- Carries the floor squeegee of a cleaning robot and lets it rise and fall about a pivot.
- Datum: middle of the pivot axis.
- Pivot: an M6 screw thread at each side. The hanger's cheeks stand at x ±97, each with a bush flange 1 mm thick on its inner face.
- Squeegee rail: 20 mm wide, centred 94 mm ahead, its top 3 mm below the axis, with M5 threads at x ±30 and ±75.
- Lift lug on top: two M5 screws, 68 mm ahead, at x 24 and 36.
- Spring seat on top: one M5 screw, 58 mm ahead, at x −53.
- Loads: the lift can pull up with 750 N near the middle if the squeegee is caught.
- Motion: up about 17 degrees, down about 6.
- Wet floor, detergent; hands reach in during service.
- 2,000 a year.

A caught squeegee is the worst case. The 750 N pull stands near the middle of a web 186 mm between cheeks and 80 mm deep, but enters it through the lug's screws at x 24 and 36. Taken as a simple beam without help from the rail, and less one nut hole, the web is bent most at the nearer screw, 117 mm from the far cheek: 375 × 117 / (74 × 3²/6) = 395 MPa. That is more than the 355 MPa of S355, so at 3 mm the web needs the rail to take at least a tenth of the bending. The aluminium rail, 11 mm high and screwed below on both sides of the lug, is nearly three times as stiff as the web (70 000 × 1 540 against 210 000 × 180 N mm²) and takes well over that.

One laser-cut blank is bent up into a web and two cheeks. The cheeks reach back past the web to the pivot holes and stiffen the web's ends. Over the cheeks the arm measures 191.6 mm, so each bush flange has 0.2 mm of play.

The lug and the spring seat are screwed from above into self-clinching nuts pressed into the underside. The arm is tumbled before powder coating, because hands meet its edges.

The part in FreeCAD (millimetres):

```python
"""Squeegee arm. z = 0 is the floor, 50 mm below the pivot's axis; ahead is -y."""

import FreeCAD as App
import Part
from FreeCAD import Vector


def holes(d, places, z, h):
    """Upright cylinders of diameter d, to be cut from a sheet between z and z + h."""
    return [Part.makeCylinder(d / 2, h + 2, Vector(a, b, z - 1)) for a, b in places]


BASE_Z = 146
CLEAR = {3: 3.4, 4: 4.5, 5: 5.5, 6: 6.6, 8: 9}  # clearance holes
CLINCH = {3: (4.2, 6.3, 1.5), 4: (5.4, 7.9, 2), 5: (6.4, 8.7, 2)}  # self-clinching nuts: hole, diameter, height
BUSH_GAP = 1.2
PIN_HOLE = 6.1
HANGER_X = 100
HANGER_T = 3
LUG_SCREWS = [(24, 0), (36, 0)]
DECK_TOP, DECK_TOWER_Y = 72, -150
SQUEEGEE_Y = -94
SQUEEGEE_PIVOT = (0, 50)
SQUEEGEE_LUG_Y = -68
RAIL_TOP, RAIL_SCREWS = 47, [(s * x, SQUEEGEE_Y) for x in (30, 75) for s in (1, -1)]  # the squeegee slides sideways out of this rail
PRESS_X = -53
PRESSES = {"deck": (DECK_TOWER_Y, DECK_TOP + HANGER_T, BASE_Z), "squeegee": (-58, RAIL_TOP + HANGER_T, BASE_Z - HANGER_T)}  # y, and the faces that the two seats lie on

BAR_W = 20

t, x, (pivot_y, pivot_z) = HANGER_T, HANGER_X - HANGER_T - BUSH_GAP, SQUEEGEE_PIVOT
front, back, low = SQUEEGEE_Y - BAR_W / 2, -24, RAIL_TOP + 2 * HANGER_T

# flat sheet on the rail
plate = Part.makeBox(2 * (x - 2 * t), back - front, t, Vector(2 * t - x, front, RAIL_TOP))
plate = plate.cut(
    holes(CLEAR[5], RAIL_SCREWS, RAIL_TOP, t)
    + holes(CLINCH[5][0], [(a, SQUEEGEE_LUG_Y + b) for a, b in LUG_SCREWS] + [(PRESS_X, PRESSES["squeegee"][0])], RAIL_TOP, t)
)

# upright side with the pivot's hole
corners = [(front, low), (back, low), (back, low + 2), (pivot_y - 12, low + 2), (pivot_y - 9, pivot_z - 9), (pivot_y + 9, pivot_z - 9), (pivot_y + 9, low + 16), (front, low + 11)]
points = [Vector(x - t, y, z) for y, z in corners]
side = Part.Face(Part.makePolygon(points + points[:1])).extrude(Vector(t, 0, 0))
for k, r in {4: 6, 5: 6, 6: 12, 7: 4}.items():
    middle = points[k] + Vector(t / 2, 0, 0)
    side = side.makeFillet(r, [e for e in side.Edges if (e.CenterOfMass - middle).Length < 0.01])
side = side.cut(Part.makeCylinder(PIN_HOLE / 2, t + 2, Vector(x - t - 1, pivot_y, pivot_z), Vector(1, 0, 0)))

# right-angle bend between the two, with an inner radius of t
points = [Vector(x - t, front, low), Vector(x - t, back, low), Vector(x, back, low), Vector(x, front, low)]
elbow = Part.Face(Part.makePolygon(points + points[:1])).revolve(Vector(x - 2 * t, 0, low), Vector(0, 1, 0), 90)

mirrored = [s.mirror(Vector(0, 0, 0), Vector(1, 0, 0)) for s in (side, elbow)]
arm = plate.multiFuse([side, elbow] + mirrored).removeSplitter()

result = arm
Part.show(result)
```
